- A double gear in the middle of a reduction train. It takes a 3 to 1 step and passes on a 2 to 1 step.
- It turns freely on a plain 2 mm steel pin. Datum: that pin's axis, with z along it.
- Both neighbours turn about an axis 12 mm away and are nylon, module 0.5, 20°.
- Driver: 12 teeth, shifted +0.3 module, z -6.8 to -4.4. A disc of radius 7 sits beside it, up to z -1.95.
- Driven gear: 32 teeth, unshifted, z 3.2 to 5.0.
- End stops on the pin at z -6.9 and 5.4.
- Case wall at radius 9.8.
- Torque at the current limit: 0.02 N m. Speed: 1,200 rpm, while the pin turns the same way at 200 rpm.
- Silicone grease; 10,000 a year.

The ratios and the 12 mm centre distance fix the teeth: 36 for the 12-tooth driver and 16 for the 32-tooth gear. The driver is shifted out by 0.3 module, so the 36-tooth row is shifted in by the same amount and the centres stay at 12 mm.

One acetal moulding carries both rows, so no joint has to pass the torque. It also slides well on steel. The small row carries the higher load, 0.02 / 0.004 = 5 N. Over a 1.8 mm face that is about 19 MPa at the tooth root.

Between the rows is a 9.2 mm hub. It is just larger than the 9.0 mm tip circle, so the mould can close on it and both rows draw the same way. It clears the neighbouring disc by 0.4 mm.

The bore is 2.1 mm with a lead-in at each end. The length of 11.9 mm leaves 0.4 mm of end play.

CAD program (FreeCAD, mm):

```python
"""Second gear."""

import math
import FreeCAD as App
import Part
from FreeCAD import Vector

DRAFT, LEAD_IN = 1, 0.3
GEAR_BORE = 2.1
MODULE, PRESSURE_ANGLE, TOOTH_THINNING, SHIFT = 0.5, 20, 0.05, 0.3
LARGE_TEETH = 36
SECOND_TEETH = 16
SECOND_WHEEL, SECOND_PINION = (-6.7, -4.9), (-2, 5.2)


def polar(radius, degrees):
    return radius * math.cos(math.radians(degrees)), radius * math.sin(math.radians(degrees))


def slope(height, degrees=DRAFT):
    return abs(height) * math.tan(math.radians(degrees))


def lead_in(d, z, way, size=LEAD_IN):
    """A chamfer on the mouth, at z, of a bore that runs up (1) or down (-1) from there."""
    return Part.makeCone(d / 2 + size, d / 2 - 0.1, size + 0.1, Vector(0, 0, z), Vector(0, 0, way))


def spur(teeth, z, shift=0, half_step=False):
    """An involute outline at height z, with a tooth on +x, or a gap if half_step."""
    angle = math.radians(PRESSURE_ANGLE)
    pitch_r = MODULE * teeth / 2
    base_r, tip_r, root_r = pitch_r * math.cos(angle), pitch_r + MODULE * (1 + shift), pitch_r - MODULE * (1.25 - shift)
    involute = lambda a: math.tan(a) - a
    thickness = MODULE * (math.pi / 2 + 2 * shift * math.tan(angle)) - TOOTH_THINNING
    half = lambda r: math.degrees(thickness / 2 / pitch_r + involute(angle) - involute(math.acos(min(base_r / r, 1))))
    start = max(base_r, root_r) if base_r > root_r + 0.1 else root_r
    flank = (start, (2 * start + tip_r) / 3, tip_r)
    edges = []
    for k in range(teeth):
        middle = (k + half_step / 2) * 360 / teeth
        at = lambda r, side, ahead=0: Vector(*polar(r, middle + ahead + side * half(r)), z)
        if start > root_r:
            edges.append(Part.LineSegment(at(root_r, -1), at(start, -1)).toShape())
        edges.append(Part.Arc(*[at(r, -1) for r in flank]).toShape())
        edges.append(Part.LineSegment(at(tip_r, -1), at(tip_r, 1)).toShape())
        edges.append(Part.Arc(*[at(r, 1) for r in reversed(flank)]).toShape())
        if start > root_r:
            edges.append(Part.LineSegment(at(start, 1), at(root_r, 1)).toShape())
        edges.append(Part.LineSegment(at(root_r, 1), at(root_r, -1, 360 / teeth)).toShape())
    return Part.Face(Part.Wire(edges))


def teeth_between(count, z, **form):
    return spur(count, z[0], **form).extrude(Vector(0, 0, z[1] - z[0]))


def running_bore(ends):
    bore = Part.makeCylinder(GEAR_BORE / 2, ends[1] - ends[0], Vector(0, 0, ends[0]))
    return [bore] + [lead_in(GEAR_BORE, z, way) for z, way in zip(ends, (1, -1))]


wheel = teeth_between(LARGE_TEETH, SECOND_WHEEL, shift=-SHIFT, half_step=True)

collar_r = (MODULE * (SECOND_TEETH + 2) + 0.2) / 2
collar_height = SECOND_PINION[0] - SECOND_WHEEL[1]
collar = Part.makeCone(collar_r, collar_r - slope(collar_height), collar_height, Vector(0, 0, SECOND_WHEEL[1]))

pinion = teeth_between(SECOND_TEETH, SECOND_PINION)

gear = wheel.fuse(collar).fuse(pinion).removeSplitter()
for cutter in running_bore((SECOND_WHEEL[0], SECOND_PINION[1])):
    gear = gear.cut(cutter)

result = gear
Part.show(result)
```
